Each of the six legs of a 23.5 kg spray drone needs a shoe. It protects the leg's end, grips wet ground and serves as the buffer for a folding arm.

Datum: the point on the floor under the leg, x outward from the craft.

- The leg ends 3.5 mm above the floor. It spans x = -7 to 8 and is 18 mm wide.
- A 25 mm tube, hinged 347 mm up and 17 mm outward, swings down and must come to rest with its inner face at x = 28, close to the floor. If let fall, it arrives with about 3.3 J.
- A hose passes beside the shoe: stay within 15 mm to either side.

A landing on two legs puts 115 N on each. Outdoors, -10 to 40 °C, with farm chemicals about. We need 12,000 a year.

The shoe has to cushion in two directions: up into the leg and inward from the tube. EPDM does both and stands weather. It is compression-moulded with the sole as the parting face, so every side leans inward toward the top.

The sole is 42 x 26 mm and reaches from x = -14 to 28. The long toe is the arm's stop; at its tip it narrows to 12 mm, and its top slopes down so that the tube meets it only near the floor.

A pocket 5.5 mm deep takes the leg. At 14.7 x 17.6 mm it is 0.3 and 0.4 mm smaller than the leg's end, so the rubber grips while glue sets. That leaves 3.5 mm of rubber under the leg and, at the rim, about 3 mm at its sides and 2 mm at the pocket's two outer corners. These corners limit the slope of the toe, whose upper edge lies at x = 22. With that edge at x = 17, the wall there would thin to 0.06 mm: it wouldn't mould soundly, and would split when the pocket is stretched over the leg. At x = 22 the edge still stays more than 5 mm clear of the resting tube, which meets the toe only near the floor. The whole is 9 mm high, and its 13 mm half width clears the hose.

The part in CadQuery (millimetres):

```python
"""Foot."""

import cadquery as cq

LEG_HALF = (9, 11.5)
LEG_SOLE = 3.5
LEG_OUTER, LEG_INNER = (8, -5.5), (-7, -35.5)  # the edges, at the sole and at the head
FOOT_HEEL, FOOT_TOE, FOOT_HALF, FOOT_H = -14, 28, 13, 9


def plan(z, heel, toe, half):
    corners = [(heel, -half), (toe - 16, -half), (toe, -half + 7), (toe, half - 7), (toe - 16, half), (heel, half)]
    wire = cq.Wire.makePolygon([cq.Vector(x, y, z) for x, y in corners], close=True)
    for x, radius in ((heel, 5), (toe - 16, 10), (toe, 3)):
        wire = wire.fillet2D(radius, [v for v in wire.Vertices() if abs(v.X - x) < 1e-5])
    return wire


foot = cq.Workplane(
    obj=cq.Solid.makeLoft(
        [
            plan(0, FOOT_HEEL, FOOT_TOE, FOOT_HALF),
            plan(3, FOOT_HEEL + 0.2, FOOT_TOE - 0.4, FOOT_HALF - 0.2),
            plan(FOOT_H, FOOT_HEEL + 2, FOOT_TOE - 6, FOOT_HALF - 1.2),
        ],
        True,
    )
)  # the toe's upper edge leaves 2 mm at the pocket's outer corners
pocket = cq.Workplane("XY", origin=(LEG_INNER[0], 0, LEG_SOLE)).box(
    LEG_OUTER[0] - 0.3 - LEG_INNER[0], 2 * (LEG_HALF[0] - 0.2), FOOT_H, centered=(False, True, False)
)
foot = foot.cut(pocket)  # grips the leg

result = foot
```
